Please design the small shaft that carries a motor's rotation to its position gears. Take z = 0 at the front face of the first of two ball bearings, 8 x 19 x 6 mm each, which sit side by side to z = 12. In front, a coupling with an 8 mm bore grips the shaft by an M4 set screw at z = -7.75; the shaft must end at z = -18 to clear the motor's own stub. Behind, a pinion with a 6 mm bore sits from z = 20.5 to 31, with an M3 set screw at z = 28.25, 40° round from the other. It runs at 3,000 rpm both ways with less than 0.05 N m, in a warm closed case, and must not shift along its axis or slip. 1,000 a year.

The torque is tiny, so fits matter more than strength. I turn the shaft from 303 stainless, which machines cleanly and needs no coating, and grind the seats.

The bearing seat is 8.005 mm, a light press. In front of it the shaft is 7.98 mm, so the bearings and the coupling slip on from that end. A 10 mm collar stops the bearings at z = 12, and an E-clip in a 6 mm groove holds them at z = 0. The collar's other face, at z = 20.5, is the stop for the pinion on a 5.98 mm end.

Each set screw gets a flat 0.5 mm deep. The screw can't slip round on a flat, and its burr stays below the round, so coupling and pinion still pull off. The coupling's flat is 13 mm long, the pinion's 5.5 mm, and they stand 40° apart as asked.

The part in build123d (millimetres):

```python
"""Feedback shaft. Here z = 0 lies 4 mm behind the front face of the first bearing: add 4 to get the brief's z."""

from math import hypot
from build123d import *

LEAD_IN = 0.5
BEARING_FIT = 0.005
FLAT_DEPTH = 0.5
COLLAR_L = 4
TUBE_L = 268
FLANGE_T = 12
TUBE_Z = FLANGE_T + COLLAR_L
HOUSING_Z = TUBE_Z + TUBE_L
HOUSING_L = 83
NECK_L = 44.5
NECK_Z = HOUSING_Z + HOUSING_L
CAN_Z = NECK_Z + NECK_L
SMALL_BEARING = (8, 19, 6, 11.5)
SMALL_BEARING_AT = -4
BORE_CLIP_AT = SMALL_BEARING_AT + 2 * SMALL_BEARING[2]
E_CLIP = (6, 0.8, 0.7, 12, 5.2)
COUPLING_L = 31
COUPLING_AT, SHAFT_GAP, COUPLING_ANGLE = 21, 3, 130  # the coupling's set screw stands 130 degrees round from +x
COUPLING_Z, ROTOR_ANGLE, COUPLING_FLAT_L = NECK_Z + COUPLING_AT, COUPLING_ANGLE - 90, (COUPLING_L - SHAFT_GAP) / 2 - 1
PINION = (6, 5, 12, 5.5)
PINION_AT = 16.5


def contour(*corners):
    """A turned outline as (diameter, z); a third number chamfers that corner."""
    points = []
    for k, (d, z, *chamfer_size) in enumerate(corners):
        if not chamfer_size:
            points.append((d, z))
            continue
        for to_d, to_z, *_ in (corners[k - 1], corners[(k + 1) % len(corners)]):
            share = chamfer_size[0] / hypot((to_d - d) / 2, to_z - z)
            points.append((d + (to_d - d) * share, z + (to_z - z) * share))
    return points


def half_section(points):
    with BuildSketch(Plane.XZ) as section:
        with BuildLine():
            Polyline([(d / 2, z) for d, z in points], close=True)
        make_face()
    return section.sketch


def band(bore, outside, start, end):
    return half_section([(bore, start), (outside, start), (outside, end), (bore, end)])


def shaft_flat(d, start, end):
    """The room of a set screw's flat, on the +y side of a shaft."""
    with BuildPart() as room:
        with BuildSketch(top_plane(0, d / 2 - FLAT_DEPTH, (start + end) / 2)):
            Rectangle(d, end - start)
        extrude(amount=2 * FLAT_DEPTH)
    return room.part


def top_plane(x, y, z):
    """A seat that faces upward; its y points to the front."""
    return Plane((x, y, z), x_dir=(1, 0, 0), z_dir=(0, 1, 0))


FEEDBACK_START, FEEDBACK_END, FEEDBACK_COLLAR_D = COUPLING_Z + SHAFT_GAP / 2 - CAN_Z, PINION_AT + PINION[1] + PINION[3], 10
FEEDBACK_FRONT = contour((0, FEEDBACK_START), (SMALL_BEARING[0] - 0.02, FEEDBACK_START, LEAD_IN), (SMALL_BEARING[0] - 0.02, SMALL_BEARING_AT - E_CLIP[1]),
                         (SMALL_BEARING[0] + BEARING_FIT, SMALL_BEARING_AT), (SMALL_BEARING[0] + BEARING_FIT, BORE_CLIP_AT), (FEEDBACK_COLLAR_D, BORE_CLIP_AT))
FEEDBACK_REAR = contour((0, FEEDBACK_END), (PINION[0] - 0.02, FEEDBACK_END, LEAD_IN), (PINION[0] - 0.02, PINION_AT), (FEEDBACK_COLLAR_D, PINION_AT))

with BuildPart() as shaft:
    revolve(half_section(FEEDBACK_FRONT + FEEDBACK_REAR[::-1]))
    revolve(band(E_CLIP[0], FEEDBACK_COLLAR_D, SMALL_BEARING_AT - E_CLIP[1], SMALL_BEARING_AT), mode=Mode.SUBTRACT)
    add(shaft_flat(SMALL_BEARING[0], FEEDBACK_START, FEEDBACK_START + COUPLING_FLAT_L), rotation=(0, 0, ROTOR_ANGLE), mode=Mode.SUBTRACT)
    add(shaft_flat(PINION[0], FEEDBACK_END - PINION[3], FEEDBACK_END), mode=Mode.SUBTRACT)

result = shaft.part
```
